An intermediate shaft in a small gearhead takes torque from one wheel and passes it on to another. It carries 1.0 N m at 415 rpm in both directions, and 2.8 N m when the machine jams.

Zero is the running face of the front thrust shim; the rear shim's face is at 48 mm. Shims are 4 × 8 mm. Needle bearings for 6 mm journals sit at 0 to 8 and 40 to 48 mm. The driving wheel, 7 mm bore, sits at 30.6 to 38.6 mm and is pressed on from the rear; in a jam its teeth add 217 N across the shaft and 120 N along it, at 14 mm radius. The driven wheel lies at 21.6 to 29.6 mm on an axis 18.9 mm away: 42 spur teeth, module 0.7, 20°, profile shift -0.35. The ratio is 3.5 to 1. Greased for life, 8,000 a year.

The ratio asks for 12 teeth, 8.4 mm in pitch diameter. With a root of only 7.1 mm there is no room for a bore, so pinion and shaft are one piece. It is turned and hobbed from 16MnCr5, then case-hardened and ground, because the needles run directly on its journals.

Twelve teeth would be undercut; a shift of +0.35 prevents this and matches the wheel's -0.35. The pinion is 9.5 mm long and overlaps the 8 mm wheel at both ends.

In a jam the teeth push with 2.8/0.0042 = 670 N, or 710 N along the line of action. Between bearings 40 mm apart that bends the pinion's root with 7 N m. The driving wheel adds up to 2 N m, which makes about 250 MPa; the steel bears it.

The wheel's seat is 7.03 mm for a press fit, and the pinion's end face stops the wheel. The shaft is 47.8 mm long, so its ends run on the shims with 0.2 mm of play.

The model, in build123d:

```python
"""First pinion shaft. Z runs to the rear from its front shoulder, which lies 8.6 mm from the front shim's face when the play is shared equally."""

import math
from build123d import *

LEAD_IN = 0.4  # chamfer at the mouth of a seat and on a shaft's end
COVER_T = 10.5
Z_HOUSING = COVER_T
STAGE_1 = dict(pinion=10, wheel=40, module=0.6, helix=31, shift=0.3, width=8)  # transverse module 0.7
STAGE_2 = dict(pinion=12, wheel=42, module=0.7, helix=0, shift=0.35, width=8)
STAGE_3 = dict(pinion=14, wheel=36, module=0.9, helix=0, shift=0.3, width=12)
PRESSURE_ANGLE, BACKLASH = 20, 0.04


def polar(radius, angle):
    return (radius * math.cos(math.radians(angle)), radius * math.sin(math.radians(angle)))


def gear(stage, which):
    """The hob's data for the pinion (right-handed, shifted out) or the wheel (left-handed, shifted in) of a stage."""
    sign = 1 if which == "pinion" else -1
    normal, teeth, shift = stage["module"], stage[which], sign * stage["shift"]
    pitch = normal * teeth / math.cos(math.radians(stage["helix"]))
    return dict(teeth=teeth, module=normal, shift=shift, helix=sign * stage["helix"], pitch=pitch,
                tip=pitch + 2 * normal * (1 + shift), root=pitch - 2 * normal * (1.25 - shift))


PINION_1, PINION_2, PINION_3 = (gear(stage, "pinion") for stage in (STAGE_1, STAGE_2, STAGE_3))
SMALL_NEEDLE = (6, 10, 8)
SMALL_BORE = SMALL_NEEDLE[0]
SMALL_L = SMALL_NEEDLE[2]
JOURNAL_UNDER = 0.005  # h5
WASHER_T, END_PLAY = 0.5, 0.2
PILOT_H = 2
FRONT_THRUST = COVER_T + PILOT_H
CASE_DEPTH = 35
THRUST_PAD_H = 1
REAR_THRUST = Z_HOUSING + CASE_DEPTH - THRUST_PAD_H
FIRST_SEAT = 7
WHEEL_PRESS = 0.03  # before knurling
PINION_2_L, PINION_3_L = 9.5, 13
JOURNAL_L = SMALL_L + WASHER_T
Z_GEARS = FRONT_THRUST + WASHER_T + END_PLAY / 2
GEARS_L = REAR_THRUST - FRONT_THRUST - 2 * WASHER_T - END_PLAY  # between the shoulders of a gear shaft
Z_WHEEL_2 = Z_GEARS + PINION_3_L
Z_WHEEL_1 = Z_WHEEL_2 + STAGE_2["width"] + 1


def tan(degrees):
    return math.tan(math.radians(degrees))


def half_section(points):
    """A closed outline of (radius, z) points, to be revolved about Z."""
    with BuildSketch(Plane.XZ) as section:
        with BuildLine():
            Polyline(*points, close=True)
        make_face()
    return section.sketch


def tooth_outline(g):
    """An involute gear's section, a tooth on +X."""
    beta = math.radians(g["helix"])
    alpha = math.atan(tan(PRESSURE_ANGLE) / math.cos(beta))
    base, root, tip = g["pitch"] / 2 * math.cos(alpha), g["root"] / 2, g["tip"] / 2
    thickness = g["module"] * (math.pi / 2 + 2 * g["shift"] * tan(PRESSURE_ANGLE)) / math.cos(beta) - BACKLASH

    def half_angle(r):
        roll = math.acos(min(base / r, 1))
        return math.degrees(thickness / g["pitch"] + math.tan(alpha) - alpha - math.tan(roll) + roll)

    start, step = max(base, root), 360 / g["teeth"]
    radii = [start + (tip - start) * (k / 4) ** 1.5 for k in range(5)]
    edges = []
    for middle in (k * step for k in range(g["teeth"])):
        for side in (-1, 1):
            flank = [Vector(polar(r, middle + side * half_angle(r))) for r in radii]
            edges.append(Edge.make_spline(flank))
            if root < start:
                edges.append(Edge.make_line(polar(root, middle + side * half_angle(start)), flank[0]))
        edges.append(Edge.make_three_point_arc(*(polar(tip, middle + k * half_angle(tip)) for k in (-1, 0, 1))))
        edges.append(Edge.make_three_point_arc(*(polar(root, middle + a) for a in (half_angle(start), step / 2, step - half_angle(start)))))
    return Face(Wire(edges))


def twist(g, length):
    """Degrees by which a helical tooth turns over this length."""
    return math.degrees(length * tan(g["helix"]) / (g["pitch"] / 2))


def teeth(g, start, length):
    section = tooth_outline(g).moved(Pos(0, 0, start))
    if g["helix"]:
        return Solid.extrude_linear_with_rotation(section, (0, 0, start), (0, 0, length), twist(g, length))
    return Solid.extrude(section, (0, 0, length))


def stepped(start, steps, lead=LEAD_IN):
    """A shaft's (radius, z) profile from steps of (diameter, end), with a chamfer on each end; the first is lead long."""
    points = []
    for d, end in steps:
        points += [(d / 2, start), (d / 2, end)]
        start = end
    (r0, z0), (r1, z1) = points[0], points[-1]
    return [(0, z0), (r0 - LEAD_IN, z0), (r0, z0 + lead), *points[1:-1], (r1, z1 - LEAD_IN), (r1 - LEAD_IN, z1), (0, z1)]


JOURNAL_D = SMALL_BORE - JOURNAL_UNDER
FIRST_WHEEL_Z = Z_WHEEL_1 - Z_GEARS
FIRST_STEPS = [(JOURNAL_D, 0), (FIRST_SEAT, FIRST_WHEEL_Z - PINION_2_L), (PINION_2["tip"], FIRST_WHEEL_Z),
               (FIRST_SEAT + WHEEL_PRESS, GEARS_L), (JOURNAL_D, GEARS_L + JOURNAL_L)]
steps = FIRST_STEPS
pinion = PINION_2

toothed = [d for d, _ in steps].index(pinion["tip"])
start, end = steps[toothed - 1][1], steps[toothed][1]
with BuildPart() as shaft:
    revolve(half_section(stepped(-JOURNAL_L, [(JOURNAL_D - 1 if k == toothed else d, z) for k, (d, z) in enumerate(steps)])), Axis.Z)
    add(teeth(pinion, start, end - start))

result = shaft.part
```
